Upright strips, each spanning 6 degrees, are glued edge to edge into a curved cabinet door with a 280 mm inner and 300 mm outer radius, 510 mm high; this one also holds the middle of two battens that lie across the door's back. The strip before it has a groove 6.2 mm wide and 5.5 mm deep, and the one after it a tongue 6 mm thick and 5 mm long, both centred in the thickness. The battens' 3.5 mm screws enter on its centreline, 188 mm above and below mid-height, by 13.2 mm, and the outside shows one hollow per strip, 3 mm deep and about 14 mm wide. Humidity of 40 to 60% must move the door as little as possible. Yearly need: 800.

Wood swells least across quarter-sawn boards, so the strip is quarter-sawn acacia with upright grain. A moulder cuts the whole section in one pass, and the strip is then sawn to length and bored.

Both edges are bevelled 3 degrees, so they point at the door's centre and the joints close over the full 20 mm. The strip is 29.3 mm wide inside and 31.4 mm outside.

The tongue on one edge and the groove on the other bring neighbouring faces flush while the door is clamped, which saves sanding. The tongue's corners are rounded 1 mm so it enters easily.

Two 2.5 mm pilot holes take the battens' screws. They are 14 mm deep, and because the hollow outside lies right opposite, only 20 - 3 - 14 = 3 mm of wood remains. A longer screw would risk showing through.

The model, in CadQuery:

```python
"""Middle stave."""

import math

import cadquery as cq

DOOR_R, DOOR_T, DOOR_H = 300, 20, 510
INNER_R = DOOR_R - DOOR_T
BOND = 0.2  # room for glue beside a tongue
STAVE_A = 6
TONGUE_L, TONGUE_T, GROOVE_D = 5, 6, 5.5  # each stave's tongue keeps it flush with the one before
FLUTE_R, FLUTE_D = 10, 3
BOW_Z = (-188, 188)
BATTEN_PILOT = (2.5, 14)


def turned(body, angle):
    """Along the back of a curved door."""
    return body.rotate((0, -INNER_R, 0), (0, -INNER_R, 1), -angle)


def make_stave():
    half = STAVE_A / 2
    s, c = math.sin(math.radians(half)), math.cos(math.radians(half))
    tongue = (
        cq.Workplane("XY")
        .box(2 * TONGUE_L, TONGUE_T, DOOR_H)
        .edges("|Z")
        .fillet(1)
        .translate((0, DOOR_T / 2, 0))
    )
    groove = (
        cq.Workplane("XY")
        .box(2 * GROOVE_D, TONGUE_T + BOND, DOOR_H)
        .translate((0, DOOR_T / 2, 0))
    )
    flute = (
        cq.Workplane("XY")
        .center(0, DOOR_T + FLUTE_R - FLUTE_D)
        .circle(FLUTE_R)
        .extrude(DOOR_H / 2, both=True)
    )
    return (
        cq.Workplane("XY")
        .moveTo(-INNER_R * s, INNER_R * c - INNER_R)
        .threePointArc((0, 0), (INNER_R * s, INNER_R * c - INNER_R))
        .lineTo(DOOR_R * s, DOOR_R * c - INNER_R)
        .threePointArc((0, DOOR_T), (-DOOR_R * s, DOOR_R * c - INNER_R))
        .close()
        .extrude(DOOR_H / 2, both=True)
        .cut(flute)
        .union(turned(tongue, -half))
        .cut(turned(groove, half))
    )


pilot_d, pilot_depth = BATTEN_PILOT
pilots = (
    cq.Workplane("XZ", origin=(0, -1, 0))  # starts clear of the curved back
    .pushPoints([(0, z) for z in BOW_Z])
    .circle(pilot_d / 2)
    .extrude(-(pilot_depth + 1))
)

result = make_stave().cut(pilots)
```
